Each tube cartridge of a dispenser's pump has a sprung bed whose pad must be held at nine distances below a 4 mm pivot, from 9.92 to 10.56 mm in steps of 0.08, while the tube pushes the pad back with up to 10 N. The distances are those without play or load, for which, and for draft, the bed is moulded 0.3 mm nearer the pump's rollers. This part turns on that pivot by finger, from beyond the cartridge's edges 15.3 mm to the right and 11.5 mm above, and must keep its setting when the cartridge is taken out. It lies against a web with notches every 18° at a radius of 6.5 mm, 1.3 wide, 0.6 deep and with 55° flanks, in a ring sunk by 0.2 mm; a retaining washer, 11.5 mm across, holds it 3.8 mm from the web, and the room behind the web is 5.5 mm deep. With eight to a pump, 1,600 are made a year.

Flats hold the pad better than a smooth cam. The tube's push could not turn back a cam that rises only 0.08 mm in 3.1 mm, or 1.5°, since a friction of 0.2 holds up to 11°; but to leave a flat, either way, the wheel must lift the pad over an edge by 0.09 to 0.18 mm against that push, which so helps to keep the setting. Nine flats, 18° apart to match the notches, step outward by 0.08 mm each.

At 1,600 a year, with springs to form, the part is moulded in acetal, which slides and flexes well. It is 5.2 mm thick and hollowed from behind to a 1.5 mm web, with a hub 3.8 mm high for the washer. The 4.2 mm bore turns freely on the pivot; the tube's push takes up this play and lifts every flat by the same 0.1 mm, for which the bed allows.

Two tongues, 2.3 mm wide, are cut free in the web. Each has a tooth 0.6 mm high that clicks into the notches. To leave one, a tooth rises 0.4 mm; at about 7.5 N/mm that takes 3 N, from 3 x 2,800 x 0.65/9³. The setting therefore holds without the tube's push.

A lever, 3.5 mm wide, reaches 21.3 mm from the pivot, up to 6 mm past the cartridge's side edge and almost 10 mm past its top edge.

The model, in FreeCAD:

```python
"""Trim wheel."""

import math

import FreeCAD as App
import Part
from FreeCAD import Vector

RIM = 2
DRAFT = 0.6
WHEEL_R = 10
WHEEL_T = 5.2
PIVOT_D = 4
LEVER_L = 21.3
LEVER_W = 3.5
WHEEL_FLATS, WHEEL_STEP, WHEEL_STEP_ANGLE, WHEEL_RIM_R = range(-1, 8), 0.08, 18, 11  # nine flats set the gap between the pump's rollers and the bed from 1.65 to 1.35, for tube walls of 1 to 0.85
PIVOT_PLAY = 0.2
WHEEL_HUB = 3.8
WHEEL_HUB_R = 3
WHEEL_HOLLOW_R = 8.5
WHEEL_WEB = 1.5
PAWL_X, PAWL_Y, PAWL_SLOT = (3.9, 6.2), (-4.8, 5.4), 0.8  # two tongues of the wheel's web press with 2 to 3 N each
NOTCH_R = 6.5
NOTCH_ANGLE = 40
NOTCH_W = 1.3
NOTCH_H = 0.6
NOTCH_FLANK = 55
TOOTH_L = 1.6
LEVER_GROOVE = (1.2, 0.8)  # width, and depth less 0.1: it is cut 0.9 deep

ORIGIN = Vector(0, 0, 0)
Z = Vector(0, 0, 1)


def bore(d, depth):
    return Part.makeCylinder(d / 2, depth, Vector(0, 0, -depth))


def rounded(x, y, radius, z):
    """A rectangle that fills these limits."""
    if not radius:
        points = [Vector(x[0], y[0], z), Vector(x[1], y[0], z), Vector(x[1], y[1], z), Vector(x[0], y[1], z)]
        return Part.makePolygon(points + points[:1])
    centres = [
        Vector(x[1] - radius, y[1] - radius, z),
        Vector(x[0] + radius, y[1] - radius, z),
        Vector(x[0] + radius, y[0] + radius, z),
        Vector(x[1] - radius, y[0] + radius, z),
    ]
    arcs = [Part.makeCircle(radius, c, Z, 90 * i, 90 * i + 90) for i, c in enumerate(centres)]
    edges = []
    for i, arc in enumerate(arcs):
        following = arcs[(i + 1) % 4]
        edges += [arc, Part.makeLine(arc.Vertexes[-1].Point, following.Vertexes[0].Point)]
    return Part.Wire(edges)


def drafted(x, y, radius, z, depth, draft=DRAFT):
    """A moulded wall or pocket that narrows from z over depth."""
    d = abs(depth) * math.tan(math.radians(draft))
    end = rounded((x[0] + d, x[1] - d), (y[0] + d, y[1] - d), radius - d if radius else 0, z + depth)
    return Part.makeLoft([rounded(x, y, radius, z), end], True, True)


def drafted_round(radius, z, depth):
    """A round wall or pocket that narrows from z over depth."""
    d = abs(depth) * math.tan(math.radians(DRAFT))
    return Part.makeCone(radius, radius - d, abs(depth), Vector(0, 0, z), Vector(0, 0, depth))


def groove_outline(radius, z):
    """The groove in the lever's end, open past the end."""
    x = LEVER_L - LEVER_GROOVE[1] - 0.1 + LEVER_GROOVE[0] / 2
    top, bottom = Vector(x, radius, z), Vector(x, -radius, z)
    arc = Part.Arc(top, Vector(x - radius, 0, z), bottom).toShape()
    sides = Part.makePolygon([bottom, Vector(LEVER_L + 1, -radius, z), Vector(LEVER_L + 1, radius, z), top])
    return Part.Wire([arc] + sides.Edges)


groove_r = LEVER_GROOVE[0] / 2
groove = Part.makeLoft(
    [
        groove_outline(groove_r, 0),
        groove_outline(groove_r + WHEEL_T * math.tan(math.radians(DRAFT)), -WHEEL_T),
    ],
    True,
    True,
)
lever = drafted((0, LEVER_L), (-LEVER_W / 2, LEVER_W / 2), 0.5, 0, -WHEEL_T).cut(groove)

# the tongue widens where the window around it narrows
tongue = drafted(PAWL_X, (PAWL_Y[0] - 2 * RIM, PAWL_Y[1]), 0.8, -WHEEL_WEB, WHEEL_WEB, -DRAFT)
window_x = PAWL_X[0] - PAWL_SLOT
window = drafted_round(WHEEL_HOLLOW_R - 0.2, -WHEEL_WEB, WHEEL_WEB)
window = window.common(
    drafted((window_x, window_x + WHEEL_R), (PAWL_Y[0], PAWL_Y[0] + 2 * WHEEL_R), 0, -WHEEL_WEB, WHEEL_WEB)
)
window = window.cut(tongue)

tooth = drafted((-TOOTH_L / 2, TOOTH_L / 2), (-NOTCH_W / 2, NOTCH_W / 2), 0, 0, NOTCH_H, 90 - NOTCH_FLANK)
tooth.translate(Vector(NOTCH_R, 0, 0))

wheel = drafted_round(WHEEL_RIM_R, 0, -WHEEL_T).fuse(lever).removeSplitter()
for k in WHEEL_FLATS:
    flat = Part.makeBox(WHEEL_R, RIM, 3 * WHEEL_T, Vector(-WHEEL_R / 2, -RIM, -1.5 * WHEEL_T))
    flat.rotate(ORIGIN, Vector(1, 0, 0), DRAFT)
    flat.translate(Vector(0, -WHEEL_R - k * WHEEL_STEP, 0))
    flat.rotate(ORIGIN, Z, -k * WHEEL_STEP_ANGLE)
    wheel = wheel.cut(flat)
wheel = wheel.cut(drafted_round(WHEEL_HOLLOW_R, -WHEEL_T, WHEEL_T - WHEEL_WEB))
wheel = wheel.fuse(drafted_round(WHEEL_HUB_R, -WHEEL_WEB, WHEEL_WEB - WHEEL_HUB))
for turn in (0, 180):
    wheel = wheel.cut(window.rotated(ORIGIN, Z, turn))
for turn in (0, 180):
    wheel = wheel.fuse(tooth.rotated(ORIGIN, Z, NOTCH_ANGLE + turn))
wheel = wheel.cut(bore(PIVOT_D + PIVOT_PLAY, WHEEL_T))

result = wheel.removeSplitter()
Part.show(result)
```
